Please design the arm that carries one end of a car's drop glass. Datum: pivot axis and the arm's front face, x along the arm.

A gear lies against the front face. The pivot's 7 mm tail passes through at x = 0 and a 6 mm rivet at x = 45; both are headed over behind. At x = 170 a stud with a 7.5 mm tail is riveted in, its shoulder 5.7 mm behind the datum. The glass channel's near face is 12.9 mm behind the datum. A fixed cover stands 2 mm in front of the arm's path.

Worst load: 811 N straight down on the stud, 8 mm behind its shoulder, with the arm 62.5° above level. It must not bend permanently. The door cavity is wet. Two per regulator: 40,000 a year.

The load splits into 374 N across the arm and 719 N along it, and the weakest place is the rivet hole, 125 mm from the stud. In a strip 22 × 3.04 mm, the cross load gives 374 × 125 / 240 = 195 MPa. The push along the arm acts about 12.2 mm off its middle plane and adds 719 × 12.2 / 24.3 = 361 MPa. With 15 MPa of direct stress that is about 570 MPa.

Soft strip would bend, so the arm is C45 hardened to 33 HRC, which yields at about 850 MPa, then zinc-plated.

It is made in a progressive die from strip of its own width, so the long sides need no trimming. A 15° joggle from x = 138.5 to 148.5 sets the tip 2.7 mm back to the stud's level. Its 6 mm inside radii suit the strip, and the stud's hole stays clear of the bend. The ends are rounded as they are cropped.

The model, in FreeCAD:

```python
"""Lift arm."""

from math import radians, tan

import FreeCAD as App
import Part
from FreeCAD import Vector

STRIP = 3.04
STRIP_R = 6  # inside radius of what is pressed in strip
SLIP = 0.2
ARM_L, ARM_W, ARM_END_R, ARM_TIP = 170, 22, 14, 9.5
JOG_X, JOG_RUN, JOG_ANGLE = 138.5, 10, 15
JOG_H = JOG_RUN * tan(radians(JOG_ANGLE))
ARM_RIVET_X = 45
TAIL_D = 6
PIVOT_TAIL = 7
STUD_TAIL = 7.5

# the lower bends sit back from the upper ones, so that the strip keeps its thickness
back = STRIP * tan(radians(JOG_ANGLE / 2))
points = [
    Vector(x, -ARM_W / 2, z)
    for x, z in (
        (-ARM_W, 0),
        (JOG_X, 0),
        (JOG_X + JOG_RUN, -JOG_H),
        (ARM_L + ARM_W, -JOG_H),
        (ARM_L + ARM_W, -JOG_H - STRIP),
        (JOG_X + JOG_RUN - back, -JOG_H - STRIP),
        (JOG_X - back, -STRIP),
        (-ARM_W, -STRIP),
    )
]
arm = Part.Face(Part.makePolygon(points + points[:1])).extrude(Vector(0, ARM_W, 0))
for x, z, radius in (
    (JOG_X, 0, STRIP_R + STRIP),
    (JOG_X - back, -STRIP, STRIP_R),
    (JOG_X + JOG_RUN, -JOG_H, STRIP_R),
    (JOG_X + JOG_RUN - back, -JOG_H - STRIP, STRIP_R + STRIP),
):
    bend = Vector(x, 0, z)
    edge = min(arm.Edges, key=lambda e: e.CenterOfMass.distanceToPoint(bend))
    arm = arm.makeFillet(radius, [edge])

end = ARM_L + ARM_TIP - ARM_END_R
a = Vector(0, -ARM_END_R, 0)
b = Vector(end, -ARM_END_R, 0)
c = Vector(end, ARM_END_R, 0)
d = Vector(0, ARM_END_R, 0)
outline = Part.Wire([
    Part.LineSegment(a, b).toShape(),
    Part.Arc(b, Vector(end + ARM_END_R, 0, 0), c).toShape(),
    Part.LineSegment(c, d).toShape(),
    Part.Arc(d, Vector(-ARM_END_R, 0, 0), a).toShape(),
])
arm = arm.common(Part.Face(outline).extrude(Vector(0, 0, -10)))

for x, tail in ((0, PIVOT_TAIL), (ARM_RIVET_X, TAIL_D), (ARM_L, STUD_TAIL)):
    arm = arm.cut(Part.makeCylinder((tail + SLIP) / 2, 10, Vector(x, 0, -10)))

result = arm
Part.show(result)
```
